- Lets a robot arm's mounting screw be fully tightened through a plastic gripper base.
- Datum: the mounting face, where base and arm meet.
- Screw: M6 x 14 button head, 10.5 mm across, tightened to 8 N m. It should enter the arm by 8 mm.
- Base: printed PETG, with a floor 6.6 mm thick that may be bored and sunk to suit.
- The screw's head must end at least 0.3 mm below a cover that lies 9.8 mm from the datum. The head is 3.3 mm high.
- A knock on the gripper tries to lift the base off the arm with up to 140 N at one screw.
- Visible on the mounting face before fitting; dry rooms.
- 400 a year.

8 N m on an M6 pulls with about 8 / (0.2 × 0.006) = 6.7 kN. Under a 10.5 mm head that is well over 100 MPa, which PETG can't hold. Steel has to carry it from head to arm.

The screw is 14 mm long and enters by 8 mm, so the sleeve is 6 mm high. The head then ends at 9.3 mm, 0.5 mm under the cover. The bore is 6.4 mm and the body 9 mm, which gives 31 mm² of steel and about 210 MPa. The 0.2 mm chamfer at its end leaves 26 mm² on the arm, and about 260 MPa there. Cold-drawn free-cutting steel yields at about 400 MPa, so it bears that, and it turns quickly from bar. It would rust bare, so it is blackened.

The body alone wouldn't hold the base down. A flange 14 mm across and 1.2 mm thick rests on about 80 mm² of plastic, and the knock's 140 N presses there with only 1.8 MPa. The body below it is 4.8 mm long and ends flush with the mounting face. A 0.2 mm chamfer leads it into its bore.

The part in FreeCAD (millimetres):

```python
"""Flange sleeve. z = 0 is the flange's underside; the mounting face lies at z = -4.8, with the arm below it."""

import FreeCAD as App
import Part
from FreeCAD import Vector

FLANGE_SLEEVE = (6.4, 9, 14, 1.2)  # black, and flush with the mounting face
SLEEVE_LEAD = 0.2
FLANGE_SCREW_L = 14
FLANGE_SCREW_OUT = 8
FLANGE_SEAT = FLANGE_SCREW_L - FLANGE_SCREW_OUT - FLANGE_SLEEVE[3]

length = FLANGE_SEAT

inside, outside, flange, t = FLANGE_SLEEVE
lead = Part.makeCone(outside / 2 - SLEEVE_LEAD, outside / 2, SLEEVE_LEAD, Vector(0, 0, -length))
sleeve = Part.makeCylinder(outside / 2, length - SLEEVE_LEAD, Vector(0, 0, SLEEVE_LEAD - length))
rim = Part.makeCylinder(flange / 2, t)
bore = Part.makeCylinder(inside / 2, length + t + 2, Vector(0, 0, -length - 1))
bush = lead.multiFuse([sleeve, rim]).cut(bore).removeSplitter()

result = bush
Part.show(result)
```
